- Brings grease from a nipple on top of a turning table to the teeth of a fixed gear below it.
- Datum: the table's underside, z = 0. The table is 25 thick, with an M10 hole right through; the nipple fills the top 6 of it.
- The gear's upper face is at z = -108. The hole stands right over its tooth gaps, at radius 108 from the table's axis.
- An idler gear hangs from the table and turns beside the tube. Its upper face is at z = -104, and its tooth tips come to 8 from the hole's axis. The tube must not touch it either.
- The tube goes round with the table at 197 rpm and must never touch the gear.
- Hand grease gun, ordinary bearing grease.
- 60 a year.

The tube should end as near the teeth as is safe, so that the grease lands in the gaps. I stop it at z = -106, 2 above the gear. Its end then lies beside the idler's teeth, and at 12 across it clears them by 2.

It is turned from S355 in one piece, 12 across with a bore of 4 right through, and blackened. The top has an M10 thread from z = 4 to 14, which stays clear of the nipple. Below the thread a relief of 7.8 lets the 12 mm shoulder pull up flat against the table, and that keeps the tube upright.

A plain round tube would give a spanner no hold, and a dry thread could work loose. At 1.5 a turn, 1.3 turns loose would bring it down the 2 to the gear. So two flats, 10 across, are milled from z = -5 to -13, and the tube is fitted with thread locker and tightened with 10 N m. That pulls the relief with about 5 kN on its 35 mm2, or 140 MPa, and S355 yields at 355.

The relief is the thinnest place, with a wall of 1.9. The part below it weighs 0.083 kg, and at radius 108 it pulls outward with 0.083 x 46 = 4 N. About 57 below the relief's top, that bends it with 5 MPa.

The part in CadQuery (millimetres):

```python
"""Grease tube."""

import cadquery as cq

BASE_H = 420
KERB = 14
LABYRINTH_H = 8
LABYRINTH_GAP = 2
FACE = 30
TABLE_Z, GEAR_Z = BASE_H + KERB + LABYRINTH_GAP - LABYRINTH_H, 290
TUBE_L, TUBE_THREAD = TABLE_Z - GEAR_Z - FACE - 2, (4, 14)  # fitted with thread locker
FLATS, FLATS_Z = 10, (-13, -5)  # for a spanner: width across, and heights

result = (
    cq.Workplane("XY", origin=(0, 0, -TUBE_L))
    .circle(12 / 2)
    .extrude(TUBE_L)
    .faces("<Z")
    .edges()
    .chamfer(0.5)
    .faces(">Z")
    .workplane()
    .circle(7.8 / 2)
    .extrude(TUBE_THREAD[0])
    .faces(">Z")
    .workplane()
    .circle(10 / 2)
    .extrude(TUBE_THREAD[1] - TUBE_THREAD[0])
    .faces(">Z")
    .edges()
    .chamfer(1)
    .faces(">Z")
    .workplane()
    .hole(4)
    .cut(
        cq.Workplane("XY", origin=(0, 0, FLATS_Z[0]))
        .pushPoints([(0, -FLATS), (0, FLATS)])
        .rect(12, FLATS)
        .extrude(FLATS_Z[1] - FLATS_Z[0])
    )
)
```
